- Half of the flexible coupling between a motor and a vacuum pump. The same part goes on both shafts, so 6,000 are needed a year.
- Both shafts are 19 mm thick and in line, with their ends 15 mm apart. The pump's is straight for 25 mm and then widens.
- Each has a 6 x 6 x 18 mm key, centred 12.5 mm from the shaft's end and standing 2.5 mm out of it.
- Between the shaft ends lies a rubber star, 14 mm thick: a 26 mm core and six arms, 9 mm wide and 48 mm across.
- Torque: 5 Nm running, 12 Nm at the start, at 1,440 rpm.
- It must not creep along the shaft.
- Room: 77 mm across at the motor. At the pump, screw heads begin 27 mm from the shaft's end.

Because both shafts are equal, one hub serves twice, and 6,000 a year suit a pressing tool for sintered steel. Body, jaws, bore and keyway all run along the press direction. After sintering, the bore is reamed and the cross hole for an M5 set screw is drilled and tapped. That screw presses on the key and stops creep.

The body is 25 mm long, as the pump's straight shaft end is. Three jaws stand 13 mm out of it and leave 2 mm to the opposite hub. They fill every second gap of the star, and the other hub's jaws take the rest.

At 12 Nm each jaw pushes with 12,000 / (3 × 19.3) = 207 N. On about 10 x 11 mm of rubber that is 1.9 N/mm².

The key carries 12,000 / 9.5 = 1,260 N. Its 12 mm straight flank bears 3 mm high in the hub, which gives 35 N/mm².

The 50 mm diameter passes the motor's opening easily.

CAD program (build123d, mm):

```python
"""Coupling hub. Its back is at z = 0; the shaft's end lies at z = 25, where the jaws begin."""

from math import cos, radians, sin
from build123d import *

SHAFT_D = 19
KEY_W = 6
HUB_D = 50
HUB_L = 25
JAW_H = 13
ARM_W = 9
WAY = {"+X": (1, 0, 0), "-X": (-1, 0, 0), "+Y": (0, 1, 0), "-Y": (0, -1, 0), "+Z": (0, 0, 1), "-Z": (0, 0, -1)}
UP = (Align.CENTER, Align.CENTER, Align.MIN)


def spider_outline(d, hub, arm):
    with BuildSketch() as outline:
        Circle(hub / 2)
        with PolarLocations(0, 3):
            Rectangle(d, arm)
    return outline.sketch


def jaw_outline():
    with BuildSketch() as outline:
        with PolarLocations(0, 3):
            Polygon((0, 0), (HUB_D, 0), (HUB_D * cos(radians(60)), HUB_D * sin(radians(60))), align=None)
        Circle(HUB_D / 2, mode=Mode.INTERSECT)
        add(spider_outline(HUB_D + 2, 27, ARM_W), mode=Mode.SUBTRACT)
        fillet(outline.vertices().sort_by_distance((0, 0, 0))[:6], 1.5)
    return outline.sketch


def hub_bore(d):
    with BuildSketch() as outline:
        Circle(d / 2)
        Rectangle(KEY_W + 0.04, SHAFT_D / 2 + 2.8, align=(Align.CENTER, Align.MIN))  # DIN 6885
        fillet(outline.vertices().group_by(Axis.Y)[-1], 0.25)
    return outline.sketch


with BuildPart() as part:
    Cylinder(HUB_D / 2, HUB_L, align=UP)
    extrude(jaw_outline(), HUB_L + JAW_H)
    extrude(hub_bore(SHAFT_D), HUB_L, mode=Mode.SUBTRACT)
    with Locations(Plane((0, SHAFT_D / 2, HUB_L / 2), z_dir=WAY["+Y"])):
        Cylinder(2.5, HUB_D, align=UP, mode=Mode.SUBTRACT)

result = part.part
```
